A ring gear turns in the open on top of a farm robot's column. Straw, rain and fingers must be kept from it at the front and sides. The piece stands on a fixed aluminium floor sheet. Heights are from that sheet's top, and radii from the gear's axis.

- The gear's tips run at 97 mm radius, from 6.5 to 26.5 mm high.
- A disc turns above, with its underside at 38.5 mm. A pin under the disc sweeps everything outside 125 mm radius.
- At the back, a pinion of 24 mm tip radius meshes on a centre 117 mm behind the axis and must stay free.
- The floor sheet ends 80 mm behind the axis. From 82 mm back, two housing walls continue the guarding; their outer faces are 61.5 mm either side of the middle.
- One per robot, 150 robots a year.

The guard has to fit between the gear's tips at 97 mm and the sweeping pin at 125 mm. A rolled strip with its inner face at 100 mm clears the teeth by 3 mm and stays well inside the pin.

It is 37 mm high, which leaves a 1.5 mm slit under the disc: too narrow for a finger, yet free to turn.

The arc covers 270° and leaves the back open for the pinion. A 12 mm straight tail at each end carries the strip on to the rear edge of the floor sheet, about 2.5 mm from the housing's walls.

Since it only keeps things out, 1.5 mm of 5052 sheet will do. It is laser-cut, rolled and welded to the aluminium floor, then painted with it.

The part in build123d (millimetres):

```python
"""Guard rim. Keeps rain, straw and fingers from the slew gear; the housing's back closes its gap."""

from build123d import *

SHEET_T = 1.5
GUARD_R = 100
GUARD_H = 38.5
GUARD_ANGLE = 270
UP = (0, 0, 1)


def rolled_strip(r, angle, tail):
    """The section of a rolled sheet, from +x on, with a straight tail at each end."""
    with BuildSketch() as section:
        with BuildLine():
            arc = CenterArc((0, 0), r, 0, angle)
            Line(arc @ 0, arc @ 0 - arc % 0 * tail)
            Line(arc @ 1, arc @ 1 + arc % 1 * tail)
        trace(line_width=SHEET_T)
    return section.sketch


with BuildPart() as part:
    extrude(rolled_strip(GUARD_R + SHEET_T / 2, GUARD_ANGLE, 12), GUARD_H - SHEET_T, UP)

result = part.part
```
